Two equal side plates form the narrow tine of a timber grapple, which closes between the two plates of the opposite tine. Their middle planes are 70 mm apart, and the opposite tine leaves 195 mm. Both plates sit on a pivot tube of 70 mm diameter, the datum. A rolled face strip, 55 mm wide with an outer radius of 426 mm and an inner radius of 420 mm, closes the gap between them.

A timing rod turns the tine through a 35 mm pin, 78 mm from the pivot and 17° behind the line to the tip. The rod runs beside one plate only; a lever beyond it holds the pin's other end. The tip must reach about 620 mm from the pivot. At worst the tine takes the grapple's whole 7.8 kNm. It scrapes over stones, bark and frozen ground. Yearly need: 80 plates.

Torque over reach gives the tip force: 7.8 kNm / 0.62 m = 12.6 kN, or 6.3 kN per plate. The plate is 15 mm thick and tapers toward the tip. Where it is still 75 mm wide, 135 mm from the tip, bending makes 6.3 kN × 135 mm / (15 × 75²/6) = 60 MPa. The root bears twice that, across the timing pin's hole: the plate is 136 mm wide there, less the 35 mm hole, which leaves a section modulus of 29,200 mm³, and 6.3 kN × 565 mm / 29,200 mm³ = 122 MPa. Even structural steel with a yield point of 355 MPa would bear this. Abrasion therefore decides the material: wear steel of 450 HB, laser-cut to its sickle shape.

The gripping edge follows the strip's inner radius of 420 mm, so that the two lie flush. A 70.3 mm hole slips over the pivot tube for welding.

The timing pin falls within the broad root, so the plate itself can hold one end of it. About 25 mm of metal remains between the two holes. The pin's hole is reamed to 35 mm after welding. Both plates have it although only one uses it, which keeps them a single piece to cut and stock.

CAD program (build123d, mm):

```python
"""Inner tine."""

from math import acos, atan2, cos, degrees, dist, radians, sin
from build123d import *

def polar(r, angle, centre=(0, 0)):
    return centre[0] + r * cos(radians(angle)), centre[1] + r * sin(radians(angle))


def bearing(a, b):
    return degrees(atan2(b[1] - a[1], b[0] - a[0]))


def timed(angle, half_span, crank, rod):
    """Angle of the right crank of a crossed timing rod, for an angle of the left one."""
    pin, pivot = polar(crank, angle, (-half_span, 0)), (half_span, 0)
    reach = dist(pin, pivot)
    spread = degrees(acos((crank ** 2 + reach ** 2 - rod ** 2) / (2 * crank * reach)))
    return (bearing(pivot, pin) + (spread if pin[1] > 0 else -spread)) % 360


LEAD = 1  # lead-in of bores and shaft ends
WELD_GAP = 0.3  # cut holes round welded tubes
EYE_PIN = 35
HUB_D = 70
TINE_X = 270
TINE_T = 15
TINE_ROOT = 47
TINE_SHUT = 72
TINE_CENTRE, TINE_R, TINE_ARC = (182, -470), 420, (135, 195)
TINE_LEVER, TINE_LEVER_ANGLE, TINE_ROD, LEVER_R = 78, 27, 528, 33
TINE_CRANK_ANGLE = timed(TINE_LEVER_ANGLE + TINE_SHUT, TINE_X, TINE_LEVER, TINE_ROD)
INNER_CRANK_ANGLE = 180 - TINE_CRANK_ANGLE - TINE_SHUT
ARC = "arc"


def profile(*points):
    """A closed outline: (x, y) is a corner, (x, y, r) a rounded corner, (x, y, ARC) the middle of an arc."""
    with BuildSketch() as sketch:
        with BuildLine():
            for k, point in enumerate(points):
                before, after = points[k - 1], points[(k + 1) % len(points)]
                if ARC in point:
                    ThreePointArc(before[:2], point[:2], after[:2])
                elif ARC not in after:
                    Line(point[:2], after[:2])
        make_face()
        for point in points:
            if len(point) == 3 and ARC not in point:
                fillet(sketch.vertices().sort_by_distance((*point[:2], 0))[0], point[2])
    return sketch.sketch


def lobes(*circles):
    """An outline of tangents, anticlockwise round circles (x, y, r); a negative radius is a hollow, 0 a corner."""
    normals = [bearing(a, b) - degrees(acos((a[2] - b[2]) / dist(a[:2], b[:2])))
               for a, b in zip(circles, circles[1:] + circles[:1])]
    with BuildSketch() as sketch:
        with BuildLine():
            for k, here in enumerate(circles):
                after, sweep_angle = circles[(k + 1) % len(circles)], (normals[k] - normals[k - 1]) % 360
                if here[2]:
                    middle = normals[k - 1] + (sweep_angle if here[2] > 0 else sweep_angle - 360) / 2
                    ThreePointArc(*(polar(here[2], a, here) for a in (normals[k - 1], middle, normals[k])))
                Line(polar(here[2], normals[k], here), polar(after[2], normals[k], after))
        make_face()
    return sketch.sketch


def holes(d, *centres):
    with Locations(*centres):
        Hole(d / 2)


def bores(d, top, *centres):
    """Bored holes with a lead-in at the top face."""
    with Locations(*((x, y, top) for x, y in centres)):
        CounterSinkHole(d / 2, d / 2 + LEAD, counter_sink_angle=90)


def sickle():
    start, end = (polar(TINE_R, a, TINE_CENTRE) for a in TINE_ARC)
    return profile(polar(TINE_ROOT, -42), (*polar(TINE_ROOT, 30), ARC), polar(TINE_ROOT, 100), (-225, -70, ARC), (-320, -300),
                   (-312, -445, ARC), (end[0] - 32, end[1] + 2), (end[0] - 16, end[1] - 8, ARC), end,
                   (*polar(TINE_R, sum(TINE_ARC) / 2, TINE_CENTRE), ARC), start)


pin = polar(TINE_LEVER, INNER_CRANK_ANGLE)
with BuildPart() as part:
    with BuildSketch():
        add(sickle())
        add(lobes((0, 0, TINE_ROOT - 2), (*pin, LEVER_R)))
    extrude(amount=TINE_T)
    holes(HUB_D + WELD_GAP, (0, 0))
    bores(EYE_PIN, TINE_T, pin)

result = part.part
```
